The fin of a small unmanned aircraft needs its moving surface: 100 a year.

Datum is the hinge axis, a 10 mm carbon tube held in a bush above and below. The opening in the fin is 273 mm high. Its front wall stands 8 mm ahead of the axis, and the fin's trailing edge runs straight, 60 mm behind it. At the axis the fin is 12.5 to 13.5 mm thick over the whole height.

The surface swings 25 degrees each way. Air load is about 5 N. A control horn will be bonded to one flank, and the servo can put 1.3 N m into it if the surface jams.

The aircraft's other three surfaces, 600, 600 and 687 mm long, have the same chord and hinge tube. It lives outdoors in sun and sea air.

Fin thickness hardly changes along the hinge, so one constant section fits from end to end. That makes it a length of extrusion. With the other surfaces using the same profile, a year's need is about 216 m, enough to justify a die.

ASA stands sunlight without paint. The nose is a 12 mm round about the axis. It clears the fin's front wall by 2 mm at every angle. Its bore is for the carbon tube, bonded in, which gives the surface its bending stiffness. An extruded bore of this size varies by about 0.2 mm either way, so one of 10.1 mm can come out at 9.9 mm and refuse the tube. The bore is therefore 10.4 mm, which leaves 0.8 mm of wall round it and at least 0.1 mm a side for the glue.

Behind the nose, two flanks taper to a 1.2 mm edge at 60 mm. They enclose one hollow cell with 1 mm walls. A closed cell resists the twist from the horn far better than an open one, and the flat flank gives the horn a seat.

It is sawn to 271 mm, which leaves 1 mm of play at each end. Nothing else is machined.

The part in build123d (millimetres):

```python
"""Rudder, drawn lying down: the upright hinge axis is y here, with the origin at mid-length, and x points aft."""

from build123d import *

UPPER, LOWER = 1, -1
TUBE_D = 10
FLAP_CHORD, FLAP_NOSE, FLAP_WALL, FLAP_EDGE = 60, 12, 1, 1.2
RUDDER_LENGTH = 271
HINGE_SLOT = (5, 9)


def flap_section():
    """A bore in the nose for the carbon tube, and one cell behind it."""
    r = FLAP_NOSE / 2
    slope = (r - FLAP_EDGE / 2) / FLAP_CHORD
    with BuildSketch() as section:
        Circle(r)
        Polygon((0, -r), (FLAP_CHORD, -FLAP_EDGE / 2), (FLAP_CHORD, FLAP_EDGE / 2), (0, r), align=None)
        Circle(TUBE_D / 2 + 0.2, mode=Mode.SUBTRACT)  # room for glue, though the extruded bore varies by 0.2 either way
        with BuildSketch(mode=Mode.SUBTRACT) as cell:
            Polygon(*((x, face * (r - FLAP_WALL - slope * x)) for x, face in ((0, LOWER), (50, LOWER), (50, UPPER), (0, UPPER))), align=None)
            Circle(r, mode=Mode.SUBTRACT)
            fillet(cell.vertices().group_by(Axis.X)[0], 0.5)
    return section.sketch


length = RUDDER_LENGTH
lugs = ()
wide = HINGE_SLOT[0]

deep = HINGE_SLOT[1]
with BuildPart() as part:
    with BuildSketch(Plane.XZ):
        add(flap_section())
    extrude(amount=length / 2, both=True)
    for y in lugs:
        with Locations((0, y, 0)):
            Box(2 * deep, wide, 2 * FLAP_NOSE, mode=Mode.SUBTRACT)

result = part.part
```
